The front piece of a small drone carries a 73 g action camera above the frame and the pilot's camera within it, and must survive crashes that load the action camera's mount with about 140 N. Datum is the centre of the frame plate's top face, y aft and z up, in mm: the 2.5 thick plate has M2 holes at (±9.8, −45.5) and (±9.8, −37.5) and a 14.8 wide front gap that narrows to 13.4 between its tips, with 3.5 mm pillars below it at (±9.6, −68.8); the pilot's camera, 14 square and reaching 2.5 ahead of and 5 behind its pivot, turns about y −61, z −5.7 from level to 30° up, has M2 side threads 3 deep and a 9.4 lens. The action camera needs three prongs of 7.5 radius, 3.2 apart, with an M5 screw and held nut, and a USB-C socket with an 8.9 × 3.2 shell on a barbed board must be reachable from outside; 3,000 a year.

A hard mount would pass the whole blow on to camera and plate, so the nose is soft TPU that bends. With 3,000 a year it is moulded: two halves parted on the centre plane, slides for bay and gaps, and a loose core for the slanted USB pocket.

A 2 mm flange takes the four plate screws, and two sleeves, 9 mm deep, hold the pillars and steady the front. The nose slides onto the plate from the front, and the pillars go up into the sleeves after it. The prongs rise from a 35° slope, which also holds the USB pocket. The M5 nut's pocket is 7.8 mm across flats for an 8 mm nut, so it stays put.

The camera sits between 2.6 mm cheeks, recessed 1 mm for the screw heads; tightening them holds the tilt by friction. The bay's front wall has two faces that stop the case at 0° and 30°.

The model, in CadQuery:

```python
"""Nose."""

from math import asin, atan2, cos, dist, radians, sin, tan
import cadquery as cq

HEAD_D = 3.5
M2_CLEAR = 2.2
PILLAR_D = 3.5
PLATE_T = 2.5
FORK_X = 9.6
FORK_Y = -68.8
TAIL_Y = 57.0
END_PILLARS = [(FORK_X, FORK_Y), (-FORK_X, FORK_Y), (0, TAIL_Y)]
NOSE_SCREWS = [(side * 9.8, y) for side in (1, -1) for y in (-45.5, -37.5)]
LEAD_IN = 0.2
PRONG_Y, PRONG_Z, PRONG_R, PRONG_T, PRONG_GAP, PRONG_HALF, PRONG_HOLE = -41.5, 11.2, 7.5, 3.0, 3.2, 7.9, 5.2  # GoPro mount, M5
SLOPE, NOSE_FRONT, CHEEK_HALF, CREASE_Y = 35.0, -66.5, 9.6, -57.0
FLANGE_T, FLANGE_HALF, FLANGE_Y = 2.0, 12.3, (-56.0, -32.5)
HOOD_FRONT, HOOD_ROOT, HOOD_HALF, HOOD_H, ARCH_HALF, ARCH_H = -67.6, -59.0, 6.6, 9.2, 5.0, (7.8, 6.6)  # the arch falls from front to back
CHEEK_TOE, SHOULDER_HALF, SHOULDER_TOE = 1.4, 8.4, (-65.2, 5.0)
M5_NUT_AF = 8.0
M5_NUT_SEAT = 2.2
M5_NUT_GRIP = 0.1
SLEEVE_R, SLEEVE_H = 3.0, 9.0
CAMERA_W = 14.0
CAMERA_Y = -61.0
CAMERA_Z = -5.7
MOST_TILT = 30.0
CAMERA_BODY = (-2.5, 5.0)
BAY_Y, BAY_H = (-64.8, -49.5), 2.4
USB_AT, USB_PROUD, USB_SHELL, USB_DEEP = 13.0, 0.8, (8.9, 3.2), 7.0  # USB-C receptacle, down the slope from the prongs' crown; a 12.35 x 6.5 plug seats
USB_BOARD = (10.4, 1.0)
USB_BARB, USB_GRIP, USB_WAY = (0.8, 2.0), 0.1, (6.6, 3.5)  # barbs on its board, the pocket's squeeze a side, the way for its lead


def belt(work, corners):
    """The outline, on a workplane, of a belt laid anticlockwise round circles (x, y, r); a negative r is an inside corner."""
    runs = []
    for (x0, y0, r0), (x1, y1, r1) in zip(corners, corners[1:] + corners[:1]):
        way = atan2(y1 - y0, x1 - x0) + asin((r0 - r1) / dist((x0, y0), (x1, y1)))
        out = cq.Vector(sin(way), -cos(way))
        runs.append((cq.Vector(x0, y0) + out * r0, cq.Vector(x1, y1) + out * r1))
    work = work.moveTo(runs[0][0].x, runs[0][0].y)
    for (_, b), (c, _) in zip(runs, runs[1:] + runs[:1]):
        work = work.lineTo(b.x, b.y)
        if (c - b).Length > 1e-6:
            work = work.tangentArcPoint((c.x, c.y), relative=False)
    return work.close()


def both_sides(half):
    """The corners of a symmetric outline from those of its +x half, front to rear."""
    return half + [(-x, y, r) for x, y, r in reversed(half) if x]


CROWN = cq.Vector(0, PRONG_Y - PRONG_R * sin(radians(SLOPE)), PRONG_Z + PRONG_R * cos(radians(SLOPE)))
DOWNHILL = cq.Vector(0, -cos(radians(SLOPE)), -sin(radians(SLOPE)))
OFF_SLOPE = cq.Vector(0, DOWNHILL.z, -DOWNHILL.y)
USB_FACE = cq.Plane(CROWN + DOWNHILL * USB_AT + OFF_SLOPE * USB_PROUD, (1, 0, 0), OFF_SLOPE)
USB_BOARD_Y = 0.1 - (USB_SHELL[1] + USB_BOARD[1]) / 2


def on_slope(y):
    return y, CROWN.z + (y - CROWN.y) * tan(radians(SLOPE))


def nose_body():
    """The nose's outside: prong block, cheeks, flange, lens hood on its shoulders, and the sleeves and camera walls under the plate."""
    low, root = -PLATE_T - SLEEVE_H, on_slope(HOOD_ROOT)
    sections = [
        belt(
            cq.Workplane("XZ", origin=(0, y, 0)),
            both_sides([(HOOD_HALF, 0, 0), (HOOD_HALF - 1.6, top - 3.4, 1.2), (crown - 0.8, top - 1.6, 1.6)]),
        ).val()
        for y, top, crown in ((HOOD_FRONT, HOOD_H, 3.4), (HOOD_ROOT + 0.5, root[1], 4.4))
    ]
    hood = (
        cq.Workplane(obj=cq.Solid.makeLoft(sections))
        .faces("<Y").edges().filter(lambda e: e.Center().z > 0.1)
        .fillet(0.6)
    )
    flange = (
        belt(
            cq.Workplane("XY"),
            both_sides([(CHEEK_HALF - 1.5, FLANGE_Y[0] + 1, 1.0), (FLANGE_HALF - 3, FLANGE_Y[0] + 7, 3.0), (FLANGE_HALF - 2, FLANGE_Y[1] - 2, 2.0)]),
        )
        .extrude(FLANGE_T)
        .faces(">Z").edges().fillet(0.6)
    )
    shoulders = (
        cq.Workplane("YZ", origin=(-SHOULDER_HALF, 0, 0))
        .polyline([(SHOULDER_TOE[0], 0), (HOOD_ROOT, 0), (HOOD_ROOT, root[1] - 0.6), SHOULDER_TOE]).close()
        .extrude(2 * SHOULDER_HALF)
        .edges().filter(lambda e: e.Center().z > 0.1 and e.Center().y < HOOD_ROOT - 0.1)
        .fillet(0.6)
    )

    nose = belt(
        cq.Workplane("YZ", origin=(-CHEEK_HALF, 0, 0)),
        [(NOSE_FRONT, 0, 0), (PRONG_Y + PRONG_R - 1.5, 0, 0), (PRONG_Y, PRONG_Z, PRONG_R), (*root, 0), (NOSE_FRONT, CHEEK_TOE, 0)],
    ).extrude(2 * CHEEK_HALF)
    for side in (1, -1):
        nose = nose.cut(
            cq.Workplane("YZ", origin=(side * PRONG_HALF, 0, 0))
            .polyline([(BAY_Y[1] + 1.5, 0), (0, 0), (0, 30), (CREASE_Y, 30), on_slope(CREASE_Y)]).close()
            .extrude(side * CHEEK_HALF)
        )

    def on_crest(e):
        c = e.Center()
        if abs(c.x) <= 1 or c.z <= 1 or e.Length() <= 2:
            return False
        return c.y > CREASE_Y + 5 or (abs(c.x) > PRONG_HALF + 1 and c.y < CREASE_Y)

    nose = nose.edges().filter(on_crest).fillet(0.6)
    nose = nose.union(flange).union(hood).union(shoulders)

    hood_wall = (
        cq.Workplane("XY", origin=(0, HOOD_FRONT, low))
        .box(2 * HOOD_HALF, CAMERA_Y - HOOD_FRONT, -low, centered=(True, False, False))
    )
    sleeves = (
        cq.Workplane("XY", origin=(0, 0, low))
        .pushPoints(END_PILLARS[:2]).circle(SLEEVE_R)
        .extrude(SLEEVE_H)
    )
    camera_walls = belt(
        cq.Workplane("YZ", origin=(-CHEEK_HALF, 0, 0)),
        [(FORK_Y + 1, low + 0.5, 0), (CAMERA_Y + 1, CAMERA_Z - 0.5, 3.4), (CAMERA_Y + 4.4, -PLATE_T, 0), (FORK_Y + 1, -PLATE_T, 0)],
    ).extrude(2 * CHEEK_HALF)
    return nose.union(hood_wall).union(sleeves).union(camera_walls)


def nose_bay(reach=20):
    """The room for the camera, open downward, with the lens arch and the two pillar bores."""
    wall = CAMERA_Y + CAMERA_BODY[0] - 0.02  # the case meets it above the pivot when level, and below the knee at full tilt
    knee = CAMERA_Z - CAMERA_BODY[0] * tan(radians(MOST_TILT / 2))
    toe = wall - (knee + PLATE_T + SLEEVE_H) * tan(radians(MOST_TILT))
    bay = (
        cq.Workplane("YZ", origin=(-CAMERA_W / 2, 0, 0))
        .polyline([(toe, -reach), (BAY_Y[1], -reach), (BAY_Y[1], BAY_H), (wall, BAY_H), (wall, knee), (toe, -PLATE_T - SLEEVE_H)]).close()
        .extrude(CAMERA_W)
    )
    sections = [
        belt(
            cq.Workplane("XZ", origin=(0, y, 0)),
            both_sides([(ARCH_HALF, -reach, 0), (ARCH_HALF - 4, crown - 4, 4.0)]),
        ).val()
        for y, crown in zip((FORK_Y - SLEEVE_R - 1, HOOD_FRONT, CAMERA_Y), (ARCH_H[0], *ARCH_H))
    ]
    arch = cq.Workplane(obj=cq.Solid.makeLoft(sections, True))
    bores = (
        cq.Workplane("XY", origin=(0, 0, -PLATE_T))
        .pushPoints(END_PILLARS[:2]).circle(PILLAR_D / 2)
        .extrude(-(reach - PLATE_T))
    )
    return bay.union(arch).union(bores)


def nose_slots(reach=25):
    """The two gaps between the prongs and the four screw holes, open upward."""
    lip = CROWN + DOWNHILL * (PRONG_R + 1.3)
    floor = PRONG_Z - PRONG_R - 0.4
    foot = lip.y + (lip.z - floor) * tan(radians(SLOPE))
    gaps = (
        cq.Workplane("YZ", origin=(PRONG_T / 2, 0, 0))
        .polyline([(foot, floor), (FLANGE_Y[1], floor), (FLANGE_Y[1], reach), (lip.y, reach), (lip.y, lip.z)]).close()
        .extrude(PRONG_GAP)
        .mirror("YZ", union=True)
    )
    screws = cq.Workplane("XY").pushPoints(NOSE_SCREWS).circle(M2_CLEAR / 2).extrude(reach)
    return gaps.union(screws)


def usb_pocket(reach=1):
    """The socket's pocket, square to the slope. It steps down to a way for the lead, which leaves the socket two shoulders."""
    wide, high = (size - 2 * USB_GRIP for size in USB_SHELL)
    floor = cq.Workplane(USB_FACE).workplane(offset=-USB_DEEP)
    board_low, board_top = (USB_BOARD_Y + side * USB_BOARD[1] / 2 for side in (-1, 1))
    pocket = belt(
        floor,
        both_sides([
            (USB_BOARD[0] / 2, board_low, 0),
            (USB_BOARD[0] / 2, board_top, 0),
            (wide / 2, board_top, 0),
            ((wide - high) / 2, 0, high / 2),
        ]),
    ).extrude(USB_DEEP + reach)
    way = floor.moveTo(0, board_low + USB_WAY[1] / 2).rect(*USB_WAY).extrude(-USB_DEEP, combine=False)
    above_bay = cq.Workplane("XY", origin=(0, CROWN.y, BAY_H)).box(50, 50, 50, centered=(True, True, False))
    return pocket.union(way).intersect(above_bay)


def usb_barb_windows():
    """The ledges that the socket's barbs catch behind, open to the camera bay"""
    front, top, back = (USB_FACE.toWorldCoords((0, USB_BOARD_Y + side * USB_BOARD[1] / 2, z - USB_DEEP))
                        for side, z in ((-1, USB_BARB[1] + 0.15), (1, USB_BARB[1] + 0.15), (1, 0)))
    return (
        cq.Workplane("YZ", origin=(USB_BOARD[0] / 2, 0, 0))
        .polyline([(front.y, 0), (back.y, 0), *((p.y, p.z) for p in (back, top, front))]).close()
        .extrude(USB_BARB[0] + 0.1)
        .mirror("YZ", union=True)
    )


def nut_outline(deep, lead_in):
    """The M5 nut's hexagon on the prongs' -x side, with a corner straight up."""
    corner_r = (M5_NUT_AF / 2 - M5_NUT_GRIP + lead_in) / cos(radians(30))
    return cq.Wire.makePolygon(
        [
            cq.Vector(-PRONG_HALF - deep, PRONG_Y + corner_r * sin(radians(a)), PRONG_Z + corner_r * cos(radians(a)))
            for a in range(0, 360, 60)
        ],
        close=True,
    )


def make_nose():
    nose = nose_body()
    for room in (nose_bay(), nose_slots(), usb_pocket(), usb_barb_windows()):
        nose = nose.cut(room)
    nose = (
        nose.copyWorkplane(cq.Workplane("YZ", origin=(PRONG_HALF, PRONG_Y, PRONG_Z)))
        .cskHole(PRONG_HOLE, PRONG_HOLE + 1.0, 90, 2 * PRONG_HALF)
    )
    sections = [
        nut_outline(deep, lead_in)
        for deep, lead_in in ((-M5_NUT_SEAT, 0), (-2 * LEAD_IN, 0), (0, LEAD_IN))
    ]
    nose = nose.cut(cq.Workplane(obj=cq.Solid.makeLoft(sections, True)))
    for side in (1, -1):
        cheek = cq.Plane((side * CHEEK_HALF, CAMERA_Y, CAMERA_Z), (0, 1, 0), (side, 0, 0))
        nose = (
            nose.copyWorkplane(cq.Workplane(cheek))
            .cboreHole(M2_CLEAR, HEAD_D + 0.4, 1.0, CHEEK_HALF)
        )
    return nose


result = make_nose()
```
